Design the visible top of a tabletop rehabilitation unit. Users operate five touch keys through it and read a row of lamps under it.

Datum: centre of the white shell's upper rim plane.
- Shell outline there: 114.2 mm square, corner radius 23.6 mm. The top continues it flush and is fixed for good.
- A locating ring on the shell stands 2.75 mm inside the outline, 1.2 mm high.
- Outside that ring, the shell's rim has a pocket for the top's gate: 13 mm wide and 0.6 mm deep, at x = 0 on the +y side. It is open through the shell's outer face.
- Key springs, 9 mm across, press up against the top's underside at a height of 2.0 mm: five at y = 32, 16.5 mm apart. They must sense a finger through the top.
- Light pipes end at 1.95 mm.
- Four supporting ribs, 67 mm long and 1.4 mm thick, end at 1.95 mm. They lie at y = -32, -6.4, 21 and 43.
- A hand may lean on it with 100 N.
- Unlit lamps should not show. No sharp edge. Wiped clean daily.

The top has to be dark yet let lamps through, tough, and thin enough for touch keys. Smoked polycarbonate, injection moulded against a polished cavity, does all three in one closed piece without openings that collect dirt.

The plate is 2 mm thick. Under a leaning hand it comes to rest on the ribs after 0.05 mm. The widest clear span between them is 26 mm: 100 N in its middle gives 650 N mm, and a strip 30 mm wide then sees about 33 MPa, below the strength of polycarbonate. A real palm spreads the load further.

A rim, 4 mm high and 2.5 mm thick, runs round the plate and stands on the shell. It leaves 0.25 mm to the locating ring and gives a broad face for adhesive. The outer edge is rounded by 3.8 mm, almost the rim's full height, so the top has no edge to press on a wrist. The inner corner has a 0.7 mm radius. The mould parts and is gated under the rim, where the shell hides the mark. The gate lies over the shell's pocket, so a stub shorter than 0.6 mm doesn't hold the rim off the shell. As the pocket is open to the outside, it must be filled flush with gap-filling adhesive when the top is glued on; left empty, it is a slit that lets in dirt and water at the daily wipe.

CAD program (build123d, mm):

```python
"""Lens. Here z = 0 is the table; the shell's upper rim plane, the brief's datum, lies at z = 50."""

import math
from build123d import *

DRAFT = 1
ROOT_R = 0.7
UNIT = 115
UNIT_R = 24
FLOOR_Z = 4
DECK_Z = 48
SHELL_TOP = 50
LENS_TOP = 54
LENS_T = 2
LENS_R = 3.8
MID_Z = (FLOOR_Z + DECK_Z) / 2


def unit_plan(z, inset=0):
    """The rounded square at height z, which leans in by the draft."""
    inset += (z - MID_Z) * math.tan(math.radians(DRAFT))
    with BuildSketch(Plane.XY.offset(z)) as sketch:
        RectangleRounded(UNIT - 2 * inset, UNIT - 2 * inset, UNIT_R - inset)
    return sketch.sketch


def unit_body(z0, z1, inset=0):
    with BuildPart() as part:
        loft([unit_plan(z0, inset), unit_plan(z1, inset)])
    return part.part


CEILING = LENS_TOP - LENS_T

outside, inside = unit_body(SHELL_TOP, LENS_TOP), unit_body(SHELL_TOP, CEILING, LENS_T + 0.5)
with BuildPart() as part:
    add(outside)
    fillet(part.edges().group_by(Axis.Z)[-1], LENS_R)
    add(inside, mode=Mode.SUBTRACT)
    fillet(part.edges().filter_by_position(Axis.Z, CEILING - 0.01, CEILING + 0.01).filter_by(lambda e: e.length > UNIT_R), ROOT_R)

result = part.part
```
